One shaft runs the full length of a servo motor and carries everything that turns. Positions run rearward from the mounting face.

- Drive end: 9 k6, smooth, 20 mm out in front of the face.
- Bearings: 10 x 26 x 8 from 3 to 11, which locates the shaft; 8 x 22 x 7 from 92 to 99, which floats.
- Magnets: two rows of six arcs, inner radius 10.7, 2.5 thick, from 22.5 to 61.5. They need a magnetic path behind them and a stop for gluing. The stator's bore is 28.
- Brake hub: bore 7, from 104 to 111, with a 2 mm keyway; 1.4 Nm.
- Resolver rotor: bore 6, from 128.5 to 141.5, removable, clamped from the end.
- 2.7 Nm peak, 8,000 rpm. Balance must be correctable at both ends of the magnets.
- 2,000 a year.

The magnets need solid steel behind them, and a separate core would add a press fit and its runout. So core and shaft are one piece of C45, turned between chuck and centre and ground on every seat.

The core is 21.4 mm in diameter. In front of it a 24 mm land, 5 mm wide, stops the magnets; behind them 5 mm of core stays bare. Both lands can be drilled for balance.

Rearward the diameter only falls, 11.5, 8, 7 and 6 mm, so magnets, bearing, brake hub and resolver all slide on from behind. A circlip groove at the front bearing locates the shaft. The brake seat has a keyway 1.2 mm deep and its own groove; 1.4 Nm twists it to 16 x 1,400 / (π x 7³) = 21 MPa. The 9 mm end sees 19 MPa at peak. The shaft stops 0.3 mm short of the resolver's clamping face, so the M3 end screw pulls on the resolver.

CAD program (build123d, mm):

```python
"""Rotor shaft."""

from math import hypot, lcm, radians, tan
from build123d import *

LEAD = 0.3  # lead-in chamfer
BEARING_GRIP = 0.008  # k5 or m5 seat over the bore of a bearing
SLIDE = 0.02  # play in a keyed or clamped hub
PITCH = {2: 0.4, 2.5: 0.45, 3: 0.5, 4: 0.7, 5: 0.8}
BEARINGS = {"608": (8, 22, 7), "6000": (10, 26, 8), "6003": (17, 35, 10), "6203": (17, 40, 12), "6904": (20, 37, 9)}
CLIPS = {7: (6.7, 0.8, 1.4, 2.5), 10: (9.6, 1, 1.8, 3.3), 17: (16.2, 1, 2.3, 3.8),  # DIN 471
         26: (27.2, 1.2, 2.8, 3.8), 35: (37, 1.5, 3.4, 5.4), 40: (42.5, 1.75, 3.9, 5.8)}  # DIN 472
CLIP_PLAY = 0.1
FRONT_BEARING_AT = 3
FRONT_SEAT_D, FRONT_SEAT_W = BEARINGS["6000"][1:]
MOTOR_SHAFT_D, MOTOR_SHAFT_OUT = 9, 20  # 9 k6 x 20, smooth
STACK_AT, LAMINATIONS, LAMINATION_T = 23, 76, 0.5
STACK = LAMINATIONS * LAMINATION_T
SLOTS = 9
CORE_D = 21.4
MAGNET_LENGTH = 19
POLES = 6
SKEW = 180 / lcm(SLOTS, POLES)
CAGE_T = 1
CAGE_AT = STACK_AT + (STACK - CAGE_T) / 2
MAGNET_ROWS = [(CAGE_AT - MAGNET_LENGTH, -SKEW / 2), (CAGE_AT + CAGE_T, SKEW / 2)]  # start and turn
MAGNETS_FROM, MAGNETS_TO = MAGNET_ROWS[0][0], MAGNET_ROWS[1][0] + MAGNET_LENGTH
BALANCE_W, BALANCE_D = 5, 24  # a bare land at each end is drilled to balance the rotor to G2.5; the front one stops the magnets
HUB_BORE, RESOLVER_BORE = 7, 6
REAR_BEARING_AT = 92
BRAKE_HUB_AT = 104
BRAKE_HUB_W = 7
HUB_KEY, HUB_KEY_LENGTH, HUB_KEY_DEPTH, HUB_KEY_AT = 2, 6, 1.2, BRAKE_HUB_AT + BRAKE_HUB_W / 2  # DIN 6885
RESOLVER_AT = 128.5
RESOLVER_W = 16
END_RECESS = 3
END_THREAD = 8
END_WASHER_AT = RESOLVER_AT + RESOLVER_W - END_RECESS
ROTOR_END = END_WASHER_AT - 0.3


def contour(start, *lands, bore=False):
    """(radius, z) points of a stepped round from its lands (diameter, end[, chamfer]), with every outer corner chamfered."""
    points, way = [], -1 if bore else 1
    for k, (d, end, *size) in enumerate(lands):
        lead = size[0] if size else LEAD
        cuts = [min(lead, max(way * (d - lands[j][0]) / 2, 0)) if 0 <= j < len(lands) else lead for j in (k - 1, k + 1)]
        corners = [(d / 2 - way * cuts[0], start), (d / 2, start + cuts[0]), (d / 2, end - cuts[1]), (d / 2 - way * cuts[1], end)]
        points += corners
        start = end
    return [p for p, q in zip(points, [None] + points) if q is None or hypot(p[0] - q[0], p[1] - q[1]) > 1e-6]


def turn(outer, inner=None, mode=Mode.ADD, plane=Plane.XZ):
    """Revolves an outer contour, less an inner one, about the plane's upright."""
    inner = inner or [(0, outer[0][1]), (0, outer[-1][1])]
    with BuildSketch(plane) as section:
        with BuildLine():
            Polyline(*outer, *inner[::-1], close=True)
        make_face()
    revolve(section.sketch, Axis(plane.origin, plane.y_dir), mode=mode)


def ring(outside, inside, start, end, mode=Mode.ADD, plane=Plane.XZ):
    turn([(outside / 2, start), (outside / 2, end)], [(inside / 2, start), (inside / 2, end)], mode, plane)


def clip_groove(seat, face, way):
    """(diameter, from, to) of the groove for a circlip that bears on face and lies on that side of it."""
    d, thickness = CLIPS[seat][:2]
    return (d, *sorted((face, face + way * (thickness + CLIP_PLAY))))


def groove(d, start, end, seat, plane=Plane.XZ):
    ring(*sorted((d, seat + (1 if seat > d else -1)), reverse=True), start, end, Mode.SUBTRACT, plane)


def holes(plane, places, d, depth):
    """Holes that run from the plane against its normal."""
    with BuildSketch(plane) as circles:
        with Locations(*places):
            Circle(d / 2)
    extrude(circles.sketch, -depth, dir=plane.z_dir, mode=Mode.SUBTRACT)


def drill_depth(size, thread):
    return thread + 2 * PITCH[size]


def tapped(plane, places, size, thread):
    """Blind threads, with the core hole that runs on below them."""
    holes(plane, places, size, thread)
    holes(plane, places, size - PITCH[size], drill_depth(size, thread))


def facing(z, up=True):
    """The plane at that height; one that looks down keeps x, so its y is reversed."""
    return Plane((0, 0, z), (1, 0, 0), (0, 0, 1 if up else -1))


def keyway(shaft, at, width, length, depth):
    with BuildSketch(Plane((shaft / 2 - depth, 0, at), (0, 0, 1), (1, 0, 0))) as slot:
        SlotOverall(length, width)
    extrude(slot.sketch, depth + 1, mode=Mode.SUBTRACT)


JOURNAL_8 = BEARINGS["608"][0] + BEARING_GRIP
ROTOR_OUTER = contour(-MOTOR_SHAFT_OUT, (MOTOR_SHAFT_D, 0, 0.5), (BEARINGS["6000"][0] + BEARING_GRIP, FRONT_BEARING_AT + FRONT_SEAT_W), (13.6, MAGNETS_FROM - BALANCE_W),
                      (BALANCE_D, MAGNETS_FROM), (CORE_D, MAGNETS_TO + BALANCE_W), (11.5, REAR_BEARING_AT), (JOURNAL_8, BRAKE_HUB_AT, 0.2),
                      (HUB_BORE - SLIDE, RESOLVER_AT, 0.1), (RESOLVER_BORE - SLIDE, ROTOR_END))
ROTOR_GROOVE = clip_groove(10, FRONT_BEARING_AT, -1)
HUB_GROOVE = clip_groove(HUB_BORE, BRAKE_HUB_AT + BRAKE_HUB_W, 1)
END_CENTRE_D = 3.6  # countersink of the end thread

with BuildPart() as shaft:
    turn(ROTOR_OUTER)
    groove(*ROTOR_GROOVE, 10)
    groove(*HUB_GROOVE, HUB_BORE)
    keyway(HUB_BORE, HUB_KEY_AT, HUB_KEY, HUB_KEY_LENGTH, HUB_KEY_DEPTH)
    tapped(facing(ROTOR_END), [(0, 0)], 3, END_THREAD)
    turn([(1.2, ROTOR_END - (END_CENTRE_D / 2 - 1.2) / tan(radians(30))), (END_CENTRE_D / 2, ROTOR_END)], mode=Mode.SUBTRACT)

result = shaft.part
```
